Each gripper carries a type label on the narrow side of its black anodised aluminium head, where the flat is 18.6 mm wide and 36 mm high between rounded corners. It meets grease, fingers and temperatures from -5 to 60 °C, and must not catch on hoses or add noticeably to the width. The yearly need is 600, with very little money for tooling.

Self-adhesive PET foil stands grease and 60 °C, and goes on by hand as the last step. It is cut on a steel-rule die, which is cheap enough for 600 a year.

The label is 16 x 26 mm. That leaves 1.3 mm on each side of the flat, so no edge bends round the head's corner and lifts. The corners have a 4 mm radius, because sharp ones are the first to peel when a hose or finger rubs past. At 0.2 mm thick it hardly changes the gripper's width.

The model, in FreeCAD:

```python
"""Label."""

import FreeCAD as App
import Part
from FreeCAD import Vector

LABEL_W, LABEL_H, LABEL_R, LABEL_T = 16, 26, 4, 0.2

label = Part.makeBox(LABEL_W, LABEL_H, LABEL_T, Vector(-LABEL_W / 2, -LABEL_H / 2, 0))
corners = [
    e
    for e in label.Edges
    if abs(e.CenterOfMass.x) > LABEL_W / 2 - 0.01
    and abs(e.CenterOfMass.y) > LABEL_H / 2 - 0.01
]
label = label.makeFillet(LABEL_R, corners)

result = label
Part.show(result)
```
